When a dispenser's lid is fully open, a rib on each side of it swings up against a fixed stop on the machine's 8 mm aluminium deck. The rib is 6 mm thick and its flat end arrives from below at 66 mm above the deck, 93 mm in front of the hinge, against a rubber bumper 10 mm across and 3 mm thick that the stop must hold; with the lid shut, the rib passes at least 87 mm above the deck there. On one side, air fittings begin 17 mm inboard of the rib's centre, the deck ends 55 mm outboard of it and 22 mm behind the contact, and a user who keeps lifting with 20 N at 522 mm from the hinge pushes one stop up with 20 x 522 / 93 = 112 N if its rib touches first; 400 stops a year.

The rib comes from below, so the stop has to reach over it from the side. I put a column outboard, where the deck is free, with a nose that holds the bumper 69 mm up. It is milled from 6061-T6 bar in one profile, 26 mm deep.

The nose is 8 mm thick. With the bumper's centre 10 mm from the column, 112 N gives 1120 N·mm / 277 mm³ = 4 MPa. The inner corner has a radius of 4.5 mm, which a cutter leaves anyway and which spreads the stress.

The push also tries to tip the column over its outer edge. Two M4 screws from below hold it down, 7 mm from that edge, against a push 24 mm from it: 112 x 24 / 7 = 384 N, or 192 N each. An M4 thread 9.5 mm deep carries that easily.

The top is 77 mm above the deck, clear of the shut rib. Turned round, the same piece serves the other side.

The part in CadQuery (millimetres):

```python
"""Lid stop. Stands on the deck; a bumper under its head stops the open lid, far from the hinge.
The origin is on the deck under the column's middle; x points outboard, and the rib's centre is at x = -17."""

import cadquery as cq

LID_STOP, STOP_COLUMN, STOP_REACH = (470, 255), (14, 26), 17  # first pair: y from the machine's front and z from the bench, where the open lid's ribs meet their bumpers
BUMPER_H = 3
BED_T = 8
DECK_Z = 181
DECK_TOP = DECK_Z + BED_T
UNIT_PITCH = 16
THREAD_L = 9.5
THREAD_PITCH = {2: 0.4, 3: 0.5, 4: 0.7, 5: 0.8, 6: 1, 9.73: 0.907}  # metric coarse and G1/8


def tapped(body, d, depth):
    """A blind thread with its core hole, at each point on the stack."""
    pitch = THREAD_PITCH[d]
    return body.cboreHole(round(d - pitch, 1), d, depth, depth + 2 * pitch)


half, seat, nose = STOP_COLUMN[0] / 2, LID_STOP[1] + BUMPER_H - DECK_TOP, -STOP_REACH - 6
stop = (
    cq.Workplane("XZ")
    .polyline([(-half, 0), (half, 0), (half, seat + 8), (nose, seat + 8), (nose, seat), (-half, seat)])
    .close()
    .extrude(STOP_COLUMN[1] / 2, both=True)
    .edges(cq.selectors.NearestToPointSelector((-half, 0, seat)))
    .fillet(4.5)
)
stop = tapped(
    stop.faces("<Z").workplane(origin=(0, 0, 0)).pushPoints([(0, -UNIT_PITCH / 2), (0, UNIT_PITCH / 2)]),
    4,
    THREAD_L,
)

result = stop
```
